Take the upper face of a split stator disc as zero: this ring must hold that disc's rim down, centre its two halves and carry the next disc at 11.2 mm. The lower disc is 0.8 mm thick and 225.8 mm across, and rests on a spigot 225.9 mm in diameter and 2.5 mm high; the ring above comes down over the next disc with a 226 mm bore, to a height of 9.2 mm. Rotor blades 218 mm across spin inside, and the casing's bore is 233 mm. The stack is clamped with up to 5 kN in chlorine-bearing gas, and gas trapped behind the rings must escape inward here. Each pump has three, so 900 a year.

The ring's height sets the gaps between blades, so only its end faces may carry the clamp. I turn it from 6061 tube, cutting the disc's seat first, and nickel-plate it against chlorine. The bore is 220 mm, 1 mm clear of the blade tips. A collar with a 226 mm bore reaches 2.8 mm down, past the disc and 2 mm over the spigot below, and so gathers the two halves.

The top repeats that spigot at 225.9 mm. Its shoulder is at 8.7 mm, leaving 0.5 mm under the next collar, so collars never meet before discs are gripped. The spigot's end face is the smallest section, about 1,500 mm² after its chamfers; 5 kN gives 3.3 MPa. The outside is 232 mm, 0.5 mm clear of the casing. One 2.5 mm hole at 4 mm height vents the space behind.

CAD program (FreeCAD, mm):

```python
"""Lower spacer."""

import FreeCAD as App
import Part
from FreeCAD import Vector

THROAT_R = 110
TIP_R = 109
ROW_GAP = 1.5
ROW_HEIGHT = 5
DISC_HEIGHT, DISC_THICK = 4, 0.8
RIM_R = 113
SPACER_R = 116
NEST = 2.5


def spacer_section(room, disc_height, disc_thick, spigot=RIM_R - 0.05):
    """A spacer lies on the rim of a disc; its collar reaches down over the rim to the spigot below."""
    foot, height = -disc_thick - NEST + 0.5, room + disc_height - disc_thick
    return [(THROAT_R, 0), (RIM_R, 0), (RIM_R, foot), (SPACER_R, foot), (SPACER_R, height - NEST), (spigot, height - NEST),
            (spigot, height), (THROAT_R, height)]


LOWER_SPACER = spacer_section(ROW_HEIGHT + 2 * ROW_GAP, DISC_HEIGHT, DISC_THICK)
VENT_D, VENT_Z = 2.5, 4  # lets the gas behind the spacers into the last stages only


def half_section(points, edge):
    """A turned section, counter-clockwise in (r, z), with its square outer corners broken."""
    corners = [Vector(r, 0, z) for r, z in points]
    outline = []
    for a, b, c in zip(corners[-1:] + corners[:-1], corners, corners[1:] + corners[:1]):
        before, after = (b - a).normalize(), (c - b).normalize()
        if before.cross(after).y < -0.999:
            outline += [b - before * edge, b + after * edge]
        else:
            outline.append(b)
    return Part.Face(Part.makePolygon(outline + outline[:1]))


def turned(points, edge):
    return half_section(points, edge).revolve(Vector(0, 0, 0), Vector(0, 0, 1), 360)


spacer = turned(LOWER_SPACER, 0.4)
# the drill starts 1 mm outside the spacer
vent = Part.makeCylinder(VENT_D / 2, SPACER_R - TIP_R + 1, Vector(TIP_R, 0, VENT_Z), Vector(1, 0, 0))

result = spacer.cut(vent)
Part.show(result)
```
